Front panel for a benchtop freeze dryer, carrying fascia and lower panel; 300 a year. Datum: cabinet centre, front and bench (x, y, z). It bears at y 1.5 on the chamber frame (7 mm holes at x ±230, z 322, 680) and base (x ±150, z 26), whose deck reaches the side sheets, its top at z 44. The 396 x 376 mm chamber, corners 18 mm, passes at z 487, where a weld bead runs along each side; the frame clears the beads with notches 14 mm high, 402 mm across. The frame bears the door; match its slots: latch 24 x 52 mm at x -217, z 476; hinges 14 x 68 mm at x 218, z 379, 595. Fascia: posts at x -303, -115, 130, 295 (z 215), cable at x -224 (z 205), air slots x -27 to 157 (z 248). Hoses: x 28 to 98, z 109 to 151. Lower panel: floor at z 20, holes at x -293, 7, 237, 303 (y -11). Side sheets: x ±320.5, right one's hole y 13, z 660. Roof: z 702.5. Indoors.

Since the frame takes the door's load, this part can be thin: 1.5 mm mild steel, laser-cut, folded and powder coated.

The chamber's opening is 399 x 379 mm, a gap of 1.5 mm all round, so the sheet stays off the chamber's plain walls. At the two weld beads, though, that gap alone is 1.5 mm a side short of the 3 mm that the frame leaves. So the opening has the frame's notches too: 14 mm high at z 487, 402 mm across. The latch and hinge slots repeat the frame's. Three more openings pass the screen cable (90 x 70 mm), the hoses (100 x 64 mm) and the warm air (190 x 16 mm).

So large an opening leaves a limp sheet, so both sides and the top are folded back 24 mm. The side flanges end 10 mm below the top, where the folds would otherwise collide. The right one has a 3.2 mm pilot hole for the side sheet.

At the foot a lip turns forward instead, to y = -19. The lower panel's floor lies under it and is screwed up into four pilot holes.

At the frame's and base's 7 mm holes this sheet stays unpierced. Studs are welded to its back there, so no screw heads show.

The part in CadQuery (millimetres):

```python
"""Front panel."""

import cadquery as cq

WIDTH = 644
HEIGHT = 704
SKIRT = 18.5
SHEET = 1.5
LINING = WIDTH / 2 - SHEET
DECK = 44
LIP = 24
RIGHT_SCREW = (13, 660)
SILL_SCREWS, SILL_Y = (-293, 7, 237, 303), -11
PILOT = 3.2
CLEAR5 = 5.5
LOWER_Y = -22
SCREEN_X = -224
AIR_SLOTS = [-10 + 37.5 * i for i in range(5)]
FASCIA_BOSSES = [(-303, 215), (-115, 215), (130, 215), (295, 215)]
BACKFILL = (63, 114)
AXIS = 487
ROOM_W = 384
ROOM_H = 364
ROOM_R = 12
PLATE = 6
WALL = ROOM_W / 2 + PLATE
HINGE_X = 218
HINGES = (AXIS - 108, AXIS + 108)
HINGE_ARM = 64
LATCH_X = -217


def front(y):
    """The plane at that y, drawn in x and z; it looks toward -y."""
    return cq.Workplane("XZ", origin=(0, y, 0))


def holes(plane, points, d):
    return plane.pushPoints(points).circle(d / 2).extrude(SHEET)


def opening(points, width, height, radius):
    return front(SHEET).pushPoints(points).rect(width, height).extrude(SHEET).edges("|Y").fillet(radius)


def folded(plane, corners, t, length):
    """A bent strip: corners are those of its outer face, which runs anticlockwise."""
    start, bend, end = [cq.Vector(corner) for corner in corners]
    u, v = (start - bend).normalized(), (end - bend).normalized()
    a, b = (start - bend).Length, (end - bend).Length

    def at(i, j):
        return (bend + u * i + v * j).toTuple()[:2]

    return (
        plane.moveTo(*at(a, 0))
        .lineTo(*at(2 * t, 0))
        .tangentArcPoint(at(0, 2 * t), relative=False)
        .lineTo(*at(0, b))
        .lineTo(*at(t, b))
        .lineTo(*at(t, 2 * t))
        .tangentArcPoint(at(2 * t, t), relative=False)
        .lineTo(*at(a, t))
        .close()
        .extrude(length)
    )


def door_openings():
    """Slots for the pawl and the hinge arms, cut alike in the front panel and the frame behind it."""
    pawl = opening([(LATCH_X, AXIS - 11)], 24, 52, 4)
    return pawl.union(opening([(HINGE_X, z) for z in HINGES], 14, HINGE_ARM + 4, 1.5))


top, foot, flat = HEIGHT - SHEET - 1, SKIRT + SHEET, LINING - 2 * SHEET
panel = (
    front(SHEET)
    .center(0, (foot + top) / 2)
    .rect(2 * flat, top - foot - 4 * SHEET)
    .extrude(SHEET)
    .edges("|Y and >Z")
    .fillet(4)
    .cut(opening([(0, AXIS)], 2 * WALL + 3, ROOM_H + 2 * PLATE + 3, ROOM_R + PLATE + 1.5))
    .cut(opening([(0, AXIS)], 2 * WALL + 6, 14, 2))  # clears the chamber's weld beads, as the frame does
    .cut(door_openings())
)
for place, size in (((SCREEN_X, 205), (90, 70)), ((BACKFILL[0], 130), (100, 64)), ((AIR_SLOTS[2], 243), (190, 16))):  # cable, hoses, warm air
    panel = panel.cut(opening([place], *size, 6))

side = cq.Workplane("XY", origin=(0, 0, DECK + 2))
panel = (
    panel.union(folded(side, [(-LINING, LIP), (-LINING, 0), (-310, 0)], SHEET, top - DECK - 12))
    .union(folded(side, [(310, 0), (LINING, 0), (LINING, LIP)], SHEET, top - DECK - 12))
    .union(folded(cq.Workplane("YZ", origin=(-310, 0, 0)), [(LIP, top), (0, top), (0, top - 8)], SHEET, 620))
    .union(folded(cq.Workplane("YZ", origin=(-312, 0, 0)), [(LOWER_Y + 3, foot), (SHEET, foot), (SHEET, foot + 8)], SHEET, 624))  # lip for the sill
    .cut(holes(front(SHEET), FASCIA_BOSSES, CLEAR5))
    .cut(holes(cq.Workplane("XY", origin=(0, 0, foot)), [(x, SILL_Y) for x in SILL_SCREWS], PILOT))
    .cut(holes(cq.Workplane("YZ", origin=(LINING - SHEET, 0, 0)), [RIGHT_SCREW], PILOT))
)

result = panel
```
